- Ends the swing of a sweeper's brush arm and limits how far the arm can rise.
- Datum: top face of a 6 mm steel floor plate, with a 12.2 mm hole through it for this part.
- A lever, 8 mm thick, swings round a pivot 42 mm away. This part stands in its curved slot, 14.6 mm wide, and meets the slot's ends.
- The lever's underside is normally 52 mm above the plate, and travels from 42 to 82 mm.
- At the top of that travel the lever's upper face must meet a washer, 25 mm across, held by an M6 screw.
- The pivot's flange on the plate has a radius of 29 mm.
- An inductive switch under the lever senses this part when the arm swings. It passes within 2 mm of a 14 mm shank, and at the bottom of the lever's travel it hangs down to 30 mm above the plate.
- Load: 1,900 N sideways from the lever when the arm is snagged, at any height of its travel.
- Dusty floor, 400 a year.

The slot allows a 14 mm shank with 0.3 mm of play a side. In the normal position the load acts 56 mm up, and with the lever at its highest 86 mm. There a plain 14 mm post would see 1,900 × 86 = 163 N m at the plate, about 607 MPa, and yield.

So the foot is 22 mm across for its first 22 mm and tapers to the shank at 26 mm. It clears the pivot's flange by 2 mm and ends well below the lever, and 4 mm below the switch at its lowest. In the normal position, with 1,900 × 56 = 106 N m at the plate, the foot then sees 102 MPa, and the shank above it 212 MPa.

With the lever at its highest, the shank reaches 423 MPa. S355 bar of this thickness yields at 345, so its skin would give once the lever is more than about 19 mm above normal. The bar is therefore S460N, which yields at 440 MPa in this thickness: the shank stays elastic up to the top of the travel, with 4% to spare. Beyond that, its full plastic moment is 201 N m against the 114 N m there. S460N hardens more readily beside a weld than S355, so the foot is warmed to about 100 °C before it is welded.

It is turned from bar, 90 mm high, tapped M6 for the washer, and welded in; a 12 mm spigot locates it. The weld is a 4 mm fillet round the foot, left off for 60° on the side toward the pivot, where it would foul the flange. That side adds little against the sideways load: with the lever at its highest, 1,900 × 86 = 163 N m, the throat sees about 157 MPa, against 208 allowed on S235 plate.

The model, in build123d:

```python
"""Stop post, turned from S460N bar. Stands in the lever's slot; the washer on its top ends the arm's float."""

import math
from build123d import *

MAX = (Align.CENTER, Align.CENTER, Align.MAX)
CUT = Mode.SUBTRACT
PITCH = {3: 0.5, 4: 0.7, 5: 0.8, 6: 1.0, 8: 1.25}
CORE = {3: 2.5, 4: 3.3, 5: 4.2, 6: 5.0, 8: 6.8}
TAB = 12
FLOOR_Z = 128
FLOOR_T = 6
FLOOR_TOP = FLOOR_Z + FLOOR_T
PIVOT_ABOVE = 42
PIVOT_TOP = FLOOR_TOP + PIVOT_ABOVE
ARM_FLOAT, ARM_DROP = 30, 10  # the brush rests on the floor, and follows a dip or its own wear
LEVER_T = 8
LEVER_Z = PIVOT_TOP + ARM_DROP
STOP_D, STOP_FOOT, STOP_H = 14, (22, 26), LEVER_Z + LEVER_T + ARM_FLOAT - FLOOR_TOP
POST_THREAD = 16


def rounded(points, radii, plane=Plane.XY):
    """A polygon with a radius at each corner."""
    radii = radii if isinstance(radii, (tuple, list)) else [radii] * len(points)
    corners, edges = [], []
    for k, r in enumerate(radii):
        before, here, after = (Vector(*points[(k + n) % len(points)]) for n in (-1, 0, 1))
        a, b = (before - here).normalized(), (after - here).normalized()
        half = math.radians(a.get_angle(b)) / 2
        run = r / math.tan(half)
        corners.append((here + a * run, here + (a + b).normalized() * (r / math.sin(half) - r), here + b * run))
    for (start, middle, end), following in zip(corners, corners[1:] + corners[:1]):
        if (end - start).length > 1e-6:
            edges.append(Edge.make_three_point_arc(start, middle, end))
        if (following[0] - end).length > 1e-6:
            edges.append(Edge.make_line(end, following[0]))
    face = Face(Wire(edges))
    return plane * (face if face.normal_at().Z > 0 else -face)


def level(points, z, up=1):
    """Places at one height that face up or down."""
    return [Location((x, y, z), (0 if up > 0 else 180, 0, 0)) for x, y in points]


def drilled(places, d, depth):
    with Locations(*places):
        Cylinder(d / 2, depth, align=MAX, mode=CUT)


def tapped(places, size, depth):
    """A blind thread over its core hole."""
    drilled(places, size, depth)
    drilled(places, CORE[size], depth + 2.5 * PITCH[size])


def turned(points):
    """A body of revolution about z from its half section: radius, height."""
    revolve(rounded(points, 0, Plane.XZ), Axis.Z)


def post_spigot():
    r, low = TAB / 2, 1 - FLOOR_T
    return [(0, low), (r - 0.5, low), (r, low + 0.5), (r, 0)]


r, foot, high = STOP_D / 2, STOP_FOOT[0] / 2, STOP_FOOT[1]
with BuildPart() as post:
    turned([*post_spigot(), (foot, 0), (foot, high - foot + r), (r, high), (r, STOP_H - 0.5), (r - 0.5, STOP_H), (0, STOP_H)])
    tapped(level([(0, 0)], STOP_H), 6, POST_THREAD)

result = post.part
```
